Rear case half of a rail-mounted energy meter; 50,000 a year. Origin: rail centre (x), mid-width (y), back (z), in mm.

- Front half: 100 x 72 rim, z 30.5; side recesses to |y| 34.75, 3.7 deep (7.2 within |x| 24.6); four barbs 2.8 wide, |y| 31, ledges z 19.5; seal hole (51.2, -32).
- Rail 35 x 7.5, front face z 5.
- Sprung latch on the +x lip: 14 wide, 17 over ears, stops x 30 and 32.5; 3.4 mm spring on z 3, seat x 37, 16 N.
- Eight clamps 10 wide, 7.5 long, at |x| 39.5, |y| 7.5 and 22.5; undersides sink to z 9, front aprons to z 4.5; 1.2 N m.
- Links 6 x 2 through them, underside z 17.5; wires enter below, 7 x 7.
- Transformer feet 9.4 x 7.5, z 7: (0.9, -22.5), (-9.6, -7.5), (0.9, 7.5).
- Board underside z 33.4; 2.2 holes (22, -30), (-22, 30).
- 4 kV test.

Rail, clamps and board all locate on this piece, so it is one injection moulding in V0 polycarbonate, which insulates and resists flame. End walls and back are 2 mm thick, the sides 2.8 mm at the rim, with 0.75° of draft.

Two hooks, 3 mm long, lead the upper rail lip in; a 1.2 mm heel between them holds it flat. Each lies under a window, so the core forms it without a slide.

Each clamp has its own pocket. Ribs 1.9 mm thick at the root stand in the 5 mm between clamps; cross ribs guide the clamps, carry them when open and take the 1.2 N m. Slides form the wire entries, which taper from 7.5 to 7 mm to lead the strands in.

The transformer sockets have 12° lead-ins and close to about 0.1 mm of play a side. Two 2 mm pegs place the board on its ledges. Side lips up to 7 mm high guide the front half, and windows in the end walls catch its barbs. Tabs keep the latch in its tunnel, and a post seats its spring.

The part in build123d (millimetres):

```python
"""Base."""

from build123d import *

END = 50
SIDE = 36
SEAM = 30.5
WALL = 2
THIN = 1.5
RIB = 1.4
EDGE = 0.5
DRAFT, RIB_DRAFT = 0.75, 0.5
LIP_Y = 34.6
LIP_T = 1.4
LIPS = ((35, 3.5), (24.5, 7))  # half length and height; they lap the seam and guide the front half
LUG_Y, LUG_W, LUG_OUT, LUG_T, LUG_HOLE = -32, 6, 3.5, 3.4, 1.8  # case seal
SNAP_Y = 31
SNAP_W = 3.2
SNAP_Z = 19.5
BARB_H = 3
CHANNEL, CHANNEL_H, LIP_SLOT = 17.75, 5, 1.2
HOOK_L, HOOK_TIP, HOOK_KNEE, HOOK_Y, HOOK_W = 3, 1.4, 3.1, 28, 8  # place and width
CATCH_Y = 6.5
STROKE = 2.5
HEEL = 1.2  # flat of the fixed hook opposite the catch
SLIDER_Y = 7
EAR_Y = 8.5
EAR_Z = 2.2
PLAY = 0.2
TAIL_X, TAIL_Z, TAIL_EAR_Z = 37.7, 2.8, 1.6  # the slider's tail is low, to pass under the cages
LAND = (30, 32.5)  # stops the ears one way and the barbs the other
TABS = ((21, 25), (45.5, 49.5))
SPRING_X = 22
SPRING_D = 3.4
SPRING_FITTED = 15
PITCH, POLE_X = 15, 39.5
POLES = [PITCH * (k - 1.5) for k in range(4)]  # L1, L2, L3, N
LANES = [-PITCH, 0, PITCH]  # between the poles
ENTRY, ENTRY_Z = 7, 10.5
CAGE_L = 7.5
CAGE_T = 1.5
APRON = 6
LINK_X, LINK_W, LINK_T, LINK_Z = POLE_X + CAGE_L / 2, 6, 2, ENTRY_Z + ENTRY
LINK_TOP = LINK_Z + LINK_T
CAGE_W = ENTRY + 2 * CAGE_T
SCREW_L = 11
HEAD_Z = LINK_TOP + SCREW_L
UNDER_DECK = 35.2
BACK_X, FRONT_X = POLE_X - CAGE_L / 2 - PLAY, LINK_X + PLAY  # of the pockets; live metal stays 6.3 behind the end face
ROOT = RIB + 0.5
POCKET_Y = POLES[-1] + CAGE_W / 2 + PLAY + ROOT / 2
PARTITIONS = [-POCKET_Y, *LANES, POCKET_Y]
BOARD_T = 1.6
BOARD_Z = 33.4
BOARD_X = 33.7
BOARD_TOP, LEDGE_X, LEDGE_Y, PEG_D = BOARD_Z + BOARD_T, 22, 30, 2
PEGS = [(LEDGE_X, -LEDGE_Y), (-LEDGE_X, LEDGE_Y)]
CUP_L = 9.4
PIN_Z = 7.8
SEAT_W = 7.5
CT_PLACES = list(zip((4, -6.5, 4), POLES))  # of the pins; all three face the same way
BOTH = (-1, 1)
CORNERS = [(sx, sy) for sx in BOTH for sy in BOTH]
CUT = Mode.SUBTRACT


def about(middle, size):
    return middle - size / 2, middle + size / 2


def both(half):
    return -half, half


def side(sign, *sizes):
    return [sign * size for size in sizes]


def block(x, y, z, mode=Mode.ADD, draft=RIB_DRAFT, r=0):
    """A block that spans x and y at z[0] and narrows by its draft towards z[1]."""
    plane = Plane((sum(x) / 2, sum(y) / 2, z[0]), (1, 0, 0), (0, 0, z[1] - z[0]))
    size = abs(x[1] - x[0]), abs(y[1] - y[0])
    with BuildSketch(plane) as plan:
        RectangleRounded(*size, r) if r else Rectangle(*size)
    return extrude(plan.sketch, abs(z[1] - z[0]), taper=draft, mode=mode)


def posts(places, d, z, mode=Mode.ADD, draft=0):
    """Round posts or holes of diameter d at z[0]."""
    for x, y in places:
        with BuildSketch(Plane((x, y, z[0]), (1, 0, 0), (0, 0, z[1] - z[0]))) as plan:
            Circle(d / 2)
        extrude(plan.sketch, abs(z[1] - z[0]), taper=draft, mode=mode)


def prism(plane, points, span, mode=Mode.ADD):
    """A polygon in this plane, drawn out over a span along its normal."""
    with BuildSketch(plane.offset(min(span))) as section:
        Polygon(*points, align=None)
    extrude(section.sketch, max(span) - min(span), dir=plane.z_dir, mode=mode)


def seal_lug(way):
    """Half of the eye that takes the case seal; it runs from the seam this way."""
    with BuildPart() as lug:
        with BuildSketch(Plane((END + LUG_OUT - LUG_W / 2, LUG_Y, SEAM), (1, 0, 0), (0, 0, way))):
            Circle(LUG_W / 2)
            Rectangle(LUG_W, LUG_W, align=(Align.MAX, Align.CENTER), mode=CUT)
            Rectangle(WALL, LUG_W, align=(Align.MAX, Align.CENTER))
        extrude(amount=LUG_T, taper=DRAFT)
        fillet(lug.edges().group_by(Axis.Z, reverse=way < 0)[-1], EDGE)
        posts([(END + LUG_HOLE / 2 + 0.3, LUG_Y)], LUG_HOLE, (SEAM + way * LUG_T, SEAM), CUT, RIB_DRAFT)
    return lug.part


def base_hollow():
    """The inside of the tub, over the rail channel, the slider's tunnel and the wire entries."""
    tunnel = both(EAR_Y + PLAY + WALL)
    with BuildPart() as hollow:
        block(both(END - WALL), both(LIP_Y - LIP_T), (SEAM, WALL), draft=DRAFT, r=1)
        block(both(CHANNEL + WALL), both(END), (0, CHANNEL_H + WALL), CUT)
        block((0, FRONT_X - ROOT), tunnel, (0, CHANNEL_H + THIN), CUT)
        block((0, END), tunnel, (0, ENTRY_Z - APRON - PLAY), CUT)
        for sx in BOTH:
            block(side(sx, FRONT_X, END), both(POCKET_Y + ROOT / 2), (0, LINK_TOP), CUT)
            for y in LANES:
                block(side(sx, FRONT_X + ROOT, END - WALL - 0.2), about(y, 4.4), (LINK_TOP + 1, ENTRY_Z))
    return hollow.part


guide, roof, top, slot = EAR_Y + PLAY, CHANNEL_H + WALL, UNDER_DECK - PLAY, CHANNEL_H - LIP_SLOT
with BuildPart() as base:
    block(both(END), both(SIDE), (SEAM, 0), draft=DRAFT, r=1)
    block(both(CHANNEL + 0.03), both(END), (0, CHANNEL_H), CUT)
    fillet(base.edges().group_by(Axis.Z)[0], EDGE)
    add(base_hollow(), mode=CUT)

    # Terminal pockets: ribs that guide and seat the cages, a wall under the links, front wall and partitions
    for sx in BOTH:
        back = side(sx, BACK_X - THIN, BACK_X)
        with BuildPart():
            for x, seat in ((POLE_X - 1, ENTRY_Z - CAGE_T), (FRONT_X - 0.3, ENTRY_Z - APRON - PLAY)):
                block(about(sx * x, ROOT), both(POCKET_Y), (1, HEAD_Z))
                for y in POLES:
                    block(about(sx * x, 4), about(y, CAGE_W + 0.8), (HEAD_Z, seat), CUT)
                    block(about(sx * x, 4), about(y, CAGE_W + 2.4), (HEAD_Z, HEAD_Z - 2.5), CUT, 20)
            block(back, both(POCKET_Y), (1, LINK_TOP))
            for y in POLES:
                block(about(sx * BACK_X, 4), about(y, LINK_W + 1), (LINK_TOP, LINK_Z), CUT, 10)
        block(side(sx, FRONT_X, FRONT_X + ROOT), both(POCKET_Y + ROOT / 2), (0, top))
        for y in PARTITIONS:
            block(side(sx, BACK_X - THIN, FRONT_X + 1), about(y, ROOT), (0, top))
            block(side(sx, BOARD_X - 2.2, BACK_X), about(y, ROOT), (0, BOARD_Z))
        for sy in BOTH:
            block(back, side(sy, POCKET_Y, SIDE - 1), (1, SEAM))

    # Ledges and pegs of the meter board; lips
    for sx, sy in CORNERS:
        block(about(sx * LEDGE_X, ROOT), side(sy, LEDGE_Y - 1, LIP_Y - 0.2), (1, BOARD_Z))
    posts(PEGS, PEG_D + 1.4, (1, BOARD_Z), draft=RIB_DRAFT)
    posts(PEGS, PEG_D, (BOARD_Z, BOARD_TOP + 0.5))
    posts(PEGS, PEG_D, (BOARD_TOP + 0.5, BOARD_TOP + 3.5), draft=9)
    for sy in BOTH:
        for x, height in LIPS:
            lip = block(both(x), side(sy, LIP_Y - LIP_T, LIP_Y), (SEAM, SEAM + height), Mode.PRIVATE)
            rim = lip.edges().group_by(Axis.Z)[-1].sort_by(Axis.Y, reverse=sy < 0)[1:]
            add(lip.chamfer(EDGE, None, rim))

    # Wire entries, cored out from the back, and the windows of the case hooks
    for sx in BOTH:
        for y in POLES:
            with BuildSketch(Plane((sx * END, y, ENTRY_Z + ENTRY / 2), (0, 1, 0), (-sx, 0, 0))):
                RectangleRounded(ENTRY + 0.5, ENTRY + 0.5, 1)
            extrude(amount=END - FRONT_X, taper=2.2, mode=CUT)
        for y in (both(SLIDER_Y), *(side(sy, guide + WALL, POCKET_Y - 1) for sy in BOTH)):
            block(side(sx, FRONT_X + ROOT, END - WALL - 0.4), y, (0, ENTRY_Z - THIN - PLAY), CUT)
        for sy in BOTH:
            block(side(sx, END - WALL - 0.4, END), about(sy * SNAP_Y, SNAP_W + 0.4),
                  (SNAP_Z - BARB_H - 0.3, SNAP_Z + 0.1), CUT, 0)

    # Sockets for the feet of the current transformers
    for x, y in CT_PLACES:
        x += CUP_L / 2 - PIN_Z
        with BuildPart():
            block(about(x, CUP_L + 3.2), about(y, SEAT_W + 3.2), (roof, roof + 1.5))
            block(about(x, CUP_L + 0.8), about(y, SEAT_W + 0.8), (roof + 1.5, roof), CUT, 12)

    # Fixed hooks of the DIN foot, each under a window: two lead the rail in, the middle one holds its lip flat
    for sy in BOTH:
        y, tip = about(sy * HOOK_Y, HOOK_W), HOOK_L - CHANNEL
        block((-CHANNEL, tip), y, (slot, roof), CUT, 0)
        prism(Plane.XZ, [(-CHANNEL - 1, 0), (tip, 0), (tip, HOOK_TIP), (0.4 - CHANNEL, HOOK_KNEE),
                         (-CHANNEL, slot), (-CHANNEL - 1, slot)], side(-1, *y))
    tip = HEEL - CHANNEL
    block((-CHANNEL, tip), both(CATCH_Y), (slot, roof), CUT, 0)
    prism(Plane.XZ, [(-CHANNEL - 1, 0), (-CHANNEL, 0), (tip, slot - 1.4), (tip, slot - 0.3), (tip - 0.3, slot), (-CHANNEL - 1, slot)], both(CATCH_Y))

    # The slider's tunnel, with lands, tabs and the spring's post
    block((CHANNEL - 1, TAIL_X + STROKE + PLAY), both(guide), (0, CHANNEL_H), CUT)
    block((CHANNEL, END + 1), both(guide), (0, TAIL_Z + PLAY), CUT)
    for sy in BOTH:
        y = side(sy, SLIDER_Y + PLAY, guide + 1)
        block(LAND, y, (CHANNEL_H, 0))
        block(TABS[0], side(sy, SLIDER_Y + PLAY, guide), (EAR_Z - PLAY, roof), CUT, 0)
        for tab, ear in zip(TABS, (EAR_Z, TAIL_EAR_Z)):
            block(tab, y, (0, ear - PLAY), draft=0)
    post = SPRING_X + SPRING_FITTED
    block((post, post + 2.4), both(SPRING_D / 2 - 0.1), (CHANNEL_H, EAR_Z - PLAY), draft=0)
    add(seal_lug(-1))

result = base.part
```
